Two shafts of a wood shredder each need a bearing carried in a 12 mm steel plate, and one housing must suit both.

Datum: the plate's outer face, outward positive.
- The plate has a 92 mm bore and four M10 threads on a 118 mm circle.
- The bearing is 40 × 80 × 28. On one shaft it is fixed from -22 to 6 mm. On the other it floats 4 mm either way about -18 to 10.
- The floating one needs a 50 × 72 × 8 lip seal against wood dust on its inner side.
- There, a turning tube of 98 mm bore begins at -17, and screw heads inside it reach out to -39.
- The radial load is up to 13 kN, and the speed up to 2,246 r/min.
- At the fixed one, an M12 jack screw pushes on the housing's rim, 70 mm from the axis and centred at 7 mm. At the floating one, a 140 mm cap with a 92.2 mm recess, 12 deep, sits on the housing from 10 mm outward and shares its four screws.
- 100 a year.

One bore has to serve a fixed and a floating bearing, so I run the 80 mm seat from -22 to 14 mm. That gives the floating bearing its 4 mm each way. For the fixed one, a shoulder at -22 and a circlip groove that starts at 6 hold the outer ring.

It is turned from S355 hollow bar. The spigot is 91.95 mm where it sits in the plate, so the plate takes the radial load at 13,000 / (92 × 12) = 12 MPa and the screws only clamp. Further in, the nose drops to 91.5 mm, which leaves 3.25 mm to the turning tube, and ends at -33, 6 mm short of the screw heads. When that shaft has floated its 4 mm outward, 2 mm of this is left. The lip seal sits in that nose.

The flange is 140 mm across and 10 thick. The bearing's seat is bored on the finished spigot, so that both run true.

The part in CadQuery (millimetres):

```python
"""Rotor housing."""

import math
import cadquery as cq


def polar(r, angle, about=(0, 0)):
    return (about[0] + r * math.cos(math.radians(angle)), about[1] + r * math.sin(math.radians(angle)))


def heading(p, q):
    return math.degrees(math.atan2(q[1] - p[1], q[0] - p[0]))


def circle_of(count, pcd, start=0, about=(0, 0)):
    return [polar(pcd / 2, start + 360 * k / count, about) for k in range(count)]


CLEARANCE = {6: 6.6, 8: 9, 10: 11, 12: 13.5}
WIDTH = 1200
WALL_T = 12
OUTER = WIDTH / 2 + WALL_T
SPHERICAL = (40, 80, 28)
SEAL = (50, 72, 8)
CLIP_SLOT = 2.65
HOUSING_SEAT = 92
NOSE_D = 91.5
ROTOR_FLANGE = 140
FLANGE_T = 10
BOSS_H = 14
ROTOR_HOLES = circle_of(4, 118, 45)
SPHERICAL_END = OUTER + 6


def half_section(corners):
    """Radius and z round a turned piece, from corners (diameter, z); a third number chamfers that corner."""
    plain, out = [(c[0] / 2, c[1]) for c in corners], []
    for k, (c, p) in enumerate(zip(corners, plain)):
        out += [polar(c[2], heading(p, plain[j % len(plain)]), p) for j in (k - 1, k + 1)] if len(c) > 2 else [p]
    return out


def turned(corners):
    return cq.Workplane("XZ").polyline(half_section(corners)).close().revolve(360, (0, 0), (0, 1))


SPHERICAL_START = SPHERICAL_END - SPHERICAL[2]
SEAL_START = SPHERICAL_START - 3 - SEAL[2]


def bore_groove(bore, d, z, slot):
    """For a circlip, from z on; a negative slot runs the other way."""
    return [(bore, z), (d, z), (d, z + slot), (bore, z + slot)]


def housing_spigot(start, flange):
    return [(NOSE_D, start - OUTER, 1), (NOSE_D, -WALL_T - 1), (HOUSING_SEAT - 0.05, -WALL_T), (HOUSING_SEAT - 0.05, 0), (flange, 0, 0.5)]


def housing(flange):
    """z = 0 is the plate's outer face, outward positive; the lip seal sits at the inner end."""
    floor = SPHERICAL_START - OUTER
    return [(SEAL[1], SEAL_START - OUTER, 0.7), *housing_spigot(SEAL_START, flange), (flange, FLANGE_T, 1), (HOUSING_SEAT, FLANGE_T), (HOUSING_SEAT, BOSS_H, 1),
            (SPHERICAL[1], BOSS_H, 1), *bore_groove(SPHERICAL[1], 83.5, SPHERICAL_END - OUTER + CLIP_SLOT, -CLIP_SLOT), (SPHERICAL[1], floor), (66, floor),
            (66, floor - 3), (SEAL[1], floor - 3)]


ROTOR_HOUSING = housing(ROTOR_FLANGE)

result = (
    turned(ROTOR_HOUSING)
    .copyWorkplane(cq.Workplane("XY", origin=(0, 0, BOSS_H)))
    .pushPoints(ROTOR_HOLES)
    .hole(CLEARANCE[10])
)
```
